Close the top of a drone's slide-in battery pack, for good: owners must not get at the cell. We build 100,000 packs a year.

Datum: the middle of the pack's front edge at the tray's rim, y rearward, z up.

- The tray is 31 x 75 with corners of radius 2.2 and walls 1.1 thick at the rim. The pack slides in front first, under a ceiling at z 1.2, and needs 0.3 of clearance.
- A contact socket, 13 wide, sits in a notch of the front wall that is open to the rim. It ends at y 6, and its top is at z -3.5. Plugging pushes it rearward, and it must not rise.
- A charging board, 26 wide, lies at y 1.2 to 12.4 with its top at z -11.8. A port 9 wide stands in its middle as far as y 6.8. The board must stay down when a cable is plugged in.
- The cell, 28 wide, fills y 13.5 to 71.5 up to z -1.3.

Besides closing the tray, the lid can hold down everything at the front end, which saves screws and clips. It is one ABS moulding, welded to the tray's rim so that it cannot be opened. The weld is made by ultrasound. Flat on flat would melt only in patches, and the lid could come off the cell. So the plate's underside has a ridge that melts first, 0.3 mm high with a 90° point, along the middle of the tray's walls and broken only at the notch. Its foot, 0.64 mm wide, fits the 1.1 mm wall. The welder stops once the lid has sunk by those 0.3 mm.

The plate is 0.9 mm thick, all that the ceiling and its clearance allow. Its front edge slopes back over 1.2 mm, so the pack does not catch as it slides in.

Three lips, 1.1 mm deep, locate it inside the walls with 0.1 mm of play. They stand in front of the cell and behind it, where they cannot press on it.

A tab 13 mm wide fills the notch above the socket and holds it down. Two posts, 11.8 mm long, do double duty: they stand right behind the socket and take the plugging force, and their feet rest on the charging board. At 5.9 mm from the middle they pass beside the port.

The model, in build123d:

```python
"""Battery lid, drawn from the drone's origin: the brief's datum lies at x 0, y -11, z 37."""

import math
from build123d import *

WALL, DRAFT, RIB = 1.0, 0.7, 1.0
PLAY = 0.1
SEAM_Z = 38.2
PACK_W = 31.0
PACK_Y0 = -11.0
PACK_Y1 = 64.0
PACK_Z1 = SEAM_Z - 0.3
PACK_T = 1.0
LID_T = 0.9
CHARGER_Z = 24.4
CHARGER_T = 0.8
DOCK_Z = 31.0
DOCK_W = 13.0
DOCK_H = 5.0
SOCKET_L = 6.0
RIM_T = 1.1  # the tray's wall at its rim
RIDGE_H = 0.3
RIDGE_TIP = 0.04  # width of the ridge's point, which no mould makes quite sharp


def rectangle(width, length, x=0.0, y=0.0):
    return [(x + i * width / 2, y + j * length / 2) for i, j in ((-1, -1), (1, -1), (1, 1), (-1, 1))]


def lean(height, angle=DRAFT):
    return abs(height) * math.tan(math.radians(angle))


def inset(points, by):
    """An outline with every side moved inward."""
    turn = math.copysign(1, sum(a[0] * b[1] - b[0] * a[1] for a, b in zip(points, points[1:] + points[:1])))
    moved = []
    for before, here, after in zip(points[-1:] + points[:-1], points, points[1:] + points[:1]):
        m, n = (Vector(a[1] - b[1], b[0] - a[0]).normalized() * turn for a, b in ((before, here), (here, after)))
        step = (m + n) * (by / (1 + m.dot(n)))
        moved.append((here[0] + step.X, here[1] + step.Y))
    return moved


def ring(points, z, radius=0.0):
    wire = Wire.make_polygon([(x, y, z) for x, y in points])
    return Face(wire).fillet_2d(radius, wire.vertices()).outer_wire() if radius else wire


def drafted(points, z0, z1, angle=DRAFT, radius=0.0):
    """An outline raised from z0 to z1, narrowing on the way."""
    if not angle:
        return Solid.extrude(Face(ring(points, z0, radius)), (0, 0, z1 - z0))
    shrink = lean(z1 - z0, angle)
    return Solid.make_loft([ring(points, z0, radius), ring(inset(points, shrink), z1, radius and radius - shrink)], ruled=True)


def pair(shape):
    """A feature of the left side and its twin on the right."""
    return [shape, shape.mirror(Plane.YZ)]


LID_Z = PACK_Z1 - LID_T
PACK_PLAN = rectangle(PACK_W, PACK_Y1 - PACK_Y0, 0, (PACK_Y0 + PACK_Y1) / 2)
CHARGER_TOP_Z = CHARGER_Z + CHARGER_T


def weld_ridge():
    """The ridge that melts in the weld, along the middle of the tray's rim and broken at the notch."""
    half = RIDGE_H + RIDGE_TIP / 2
    outer, inner = (drafted(inset(PACK_PLAN, by), LID_Z, LID_Z - RIDGE_H, angle, 2.2 - by)
                    for by, angle in ((RIM_T / 2 - half, 45), (RIM_T / 2 + half, -45)))
    notch = drafted(rectangle(DOCK_W + 1, 4, 0, PACK_Y0), LID_Z - 1, LID_Z + 1, 0)
    return outer - [inner, notch]

with BuildPart() as lid:
    add(drafted(PACK_PLAN, LID_Z, PACK_Z1, 0, 2.2))
    split(bisect_by=Plane((0, PACK_Y0, LID_Z + 0.3), z_dir=(0, -0.5, 1)), keep=Keep.BOTTOM)  # lead-in
    with BuildSketch(Plane.XY.offset(LID_Z)):  # lips that locate it in the tray
        with Locations(*((side * (PACK_W / 2 - PACK_T - 2 * PLAY - RIB / 2), PACK_Y0 + 7) for side in (-1, 1))):
            Rectangle(RIB, 8)
        with Locations((0, PACK_Y1 - PACK_T - 2 * PLAY - RIB / 2)):
            Rectangle(20, RIB)
    extrude(amount=-1.1)
    add(weld_ridge())
    add(drafted(rectangle(DOCK_W, WALL + 0.1, 0, PACK_Y0 + WALL / 2 + 0.2), LID_Z, DOCK_Z + DOCK_H / 2))  # tab that holds the socket down
    add(pair(drafted(rectangle(RIB + 0.2, 3.4, DOCK_W / 2 - 0.6, PACK_Y0 + SOCKET_L + 1.7), LID_Z, CHARGER_TOP_Z)))  # posts behind the socket and on the charging board

result = lid.part
```
